An 8 kg lift unit is carried by two hand-holds, each a swinging arm with an upright post and a knob; the post is wanted here, 400 a year, for bare hands in room air. Measured from the arm's axis, the arm offers a round stub of 6061 aluminium, 15.8 mm across, whose face lies at 11 mm and has an 8 mm bore 3.5 mm deep with a 3 mm vent in its floor, and the joint there is permanent. The knob has its underside at 106 mm, a 16 mm recess 1.5 mm deep in it, and a 4.5 mm hole for a screw that reaches 9.5 mm beyond the recess's floor; a push of 100 N may come from any side at 116 mm.

The post continues the arm's stub, so it has the same 15.8 mm diameter and the same alloy, 6061-T6, which lets the two be welded and dressed flush. It is turned from bar. A spigot, 7.95 mm across and 3 mm long, centres it in the stub's bore during welding and stops 0.5 mm short of the bottom, so that the faces close.

The push bends it most at the weld: 100 N × 105 mm = 10.5 N m. Round the 8 mm bore, a weld of full depth takes that at 29 MPa (362 mm³). The alloy loses strength beside a weld, which is why I keep the bar solid. The weld itself is to be proof-loaded.

The body is 96.5 mm long and ends 1.5 mm inside the knob's recess, which centres the knob. An M4 thread 11 mm deep takes the 9.5 mm of screw with some to spare.

The part in CadQuery (millimetres):

```python
"""Post. z = 0 is the face that meets the arm's stub, 11 mm from the arm's axis; the knob's end is up."""

import cadquery as cq

PITCH = {2: 0.4, 3: 0.5, 4: 0.7, 5: 0.8, 6: 1.0}
LEAD_IN = 0.4
ARM = 16
POST_D = ARM - 0.2
POST_REACH = 116
STUB_H = 3
POST_SPIGOT_D = 8
POST_SPIGOT_L = 3
POST_TAP = (4, 11)
POST_HEAD_H = 10
POST_HEAD_SEAT = 1.5
POST_L = POST_REACH - ARM / 2 - STUB_H - POST_HEAD_H + POST_HEAD_SEAT


def tap(body, m, depth):
    """Blind thread in the top face, with the core hole three pitches deeper."""
    return (
        body
        .faces(">Z").workplane(origin=(0, 0, 0)).hole(m, depth)
        .faces(">Z").workplane(origin=(0, 0, 0)).hole(m - PITCH[m], depth + 3 * PITCH[m])
    )


spigot = (
    cq.Workplane("XY")
    .circle((POST_SPIGOT_D - 0.05) / 2)
    .extrude(-POST_SPIGOT_L)
    .faces("<Z").chamfer(LEAD_IN)
)
post = (
    cq.Workplane("XY")
    .circle(POST_D / 2)
    .extrude(POST_L)
    .faces(">Z").chamfer(LEAD_IN)
    .union(spigot)
)

result = tap(post, *POST_TAP)
```
